Two switches have to ride ahead of a gantry's moving plates, looking down at trip dogs on the beam. Design the holder.

Work from the end face of the moving plate, at its underside. The plate has two M4 threads below, 6 mm in from the end and 7 mm either side of the holder's centre line. The switches are M12 x 1 barrels, flush type, each clamped by two nuts 17 mm across flats. One must stand 12 mm beyond the plate's end and the other 36 mm. On one of the plates a guide block stands 13 mm to one side of the centre line. Expect dust, oily hands and an occasional knock: allow 50 N on the outer switch. Every machine has three of these, and one of them carries only the outer switch. That makes 300 a year.

A flat strip is enough, because the plate's underside already faces the right way. It is cut by laser from 3 mm S355 with no bend, 59 mm long and 24 wide.

The width covers the nuts, which are 19.6 mm across corners, and at 12 mm a side it clears the guide block at 13. The two 12.5 mm holes stand 24 mm apart, so neighbouring nuts have over 4 mm between them. The inner nut clears the plate's end by about 2 mm.

A downward 50 N knock on the outer switch bends the strip most at its screws, where 15 mm of width is left: 50 x 42 / 22.5 = 93 MPa, about a quarter of yield. Flush switches work in steel, so no plastic holder is needed.

Two 4.5 mm holes take the M4 screws. Both switch holes are always cut, so one part serves all three places.

CAD program (build123d, mm):

```python
"""Sensor tab. x = 0 is the moving plate's end face; z = 0 is the strip's lower face, so the plate's underside lies at z = 3."""

from typing import NamedTuple
from build123d import *

class Thread(NamedTuple):
    pitch: float
    core: float
    clear: float
    head: float
    counterbore: float
    key: float


M = {3: Thread(0.5, 2.5, 3.4, 5.5, 6.5, 2.5), 4: Thread(0.7, 3.3, 4.5, 7, 8, 3), 5: Thread(0.8, 4.2, 5.5, 8.5, 10, 4),
     6: Thread(1, 5, 6.6, 10, 11, 5), 8: Thread(1.25, 6.8, 9, 13, 14, 6), 10: Thread(1.5, 8.5, 11, 16, 18, 8)}
SPARE_PITCHES, REAMER_SPARE = 3, 2  # in a blind hole the drill goes so far past the tap, and past the reamer
TAB_EYE, HOME_AHEAD = 12, 24  # a tab holds a limit sensor so far beyond its plate's +x end, and a home sensor further out
BARREL_D = 12
TAB_T, TAB_W, TAB_BACK, TAB_SCREW_X, TAB_SCREW_Y = 3, 24, -11, -6, 7  # x from the plate's end
STRIP_R = 2
DOWN = (Align.CENTER, Align.CENTER, Align.MAX)
WAYS = {"+X": (1, 0, 0), "-X": (-1, 0, 0), "+Y": (0, 1, 0), "-Y": (0, -1, 0), "+Z": (0, 0, 1), "-Z": (0, 0, -1)}


def facing(point, up):
    """A place whose z points along up."""
    return Plane(point, x_dir=(0, 1, 0) if "X" in up else (1, 0, 0), z_dir=WAYS[up]).location


class Holes(NamedTuple):
    """Holes in the face that looks along up at that level; spots are the other two coordinates. For screws, size is the thread."""

    what: str
    kind: str  # tapped, clear, drilled or reamed
    size: float
    up: str
    level: float
    depth: float
    spots: list
    sink: float = 0
    blind: bool = False

    @property
    def d(self):
        return M[self.size].clear if self.kind == "clear" else self.size

    @property
    def core(self):
        """The drill for these holes."""
        return M[self.size].core if self.kind == "tapped" else round(self.d - 0.2, 1) if self.kind == "reamed" else self.d

    @property
    def spare(self):
        """How far that drill goes past the depth of a blind hole."""
        return SPARE_PITCHES * M[self.size].pitch if self.kind == "tapped" else REAMER_SPARE if self.kind == "reamed" else 0

    @property
    def points(self):
        k = "XYZ".index(self.up[1])
        return [(*spot[:k], self.level, *spot[k:]) for spot in self.spots]

    def seats(self, frame=Location(), lift=0):
        """Where the screws' heads bear."""
        return [frame * facing(point, self.up) * Pos(0, 0, lift - self.sink) for point in self.points]


def grid(xs, ys):
    return [(x, y) for x in xs for y in ys]


def pair(half, middle=0):
    return (middle - half, middle + half)


def by_name(*patterns):
    return {pattern.what: pattern for pattern in patterns}


TAB_EYES = (TAB_EYE, TAB_EYE + HOME_AHEAD)
TAB_HOLES = by_name(
    Holes("fixing", "clear", 4, "-Z", 0, TAB_T, grid([TAB_SCREW_X], pair(TAB_SCREW_Y))),
    Holes("sensors", "drilled", BARREL_D + 0.5, "+Z", TAB_T, TAB_T, grid(TAB_EYES, [0])))


def drill(patterns):
    """Cuts these holes into the part that is being built."""
    for holes in patterns.values():
        with Locations(*holes.seats(lift=holes.sink)):
            Cylinder(holes.d / 2, holes.depth, align=DOWN, mode=Mode.SUBTRACT)
            if holes.sink:
                Cylinder(M[holes.size].counterbore / 2, holes.sink, align=DOWN, mode=Mode.SUBTRACT)
            if holes.blind and holes.spare:
                Cylinder(holes.core / 2, holes.depth + holes.spare, align=DOWN, mode=Mode.SUBTRACT)


xs = (TAB_BACK, TAB_EYES[1] + TAB_W / 2)
width = TAB_W
thickness = TAB_T
holes = TAB_HOLES

with BuildPart() as sheet:
    with BuildSketch():
        with Locations((sum(xs) / 2, 0)):
            RectangleRounded(xs[1] - xs[0], width, STRIP_R)
    extrude(amount=thickness)
    drill(holes)

result = sheet.part
```
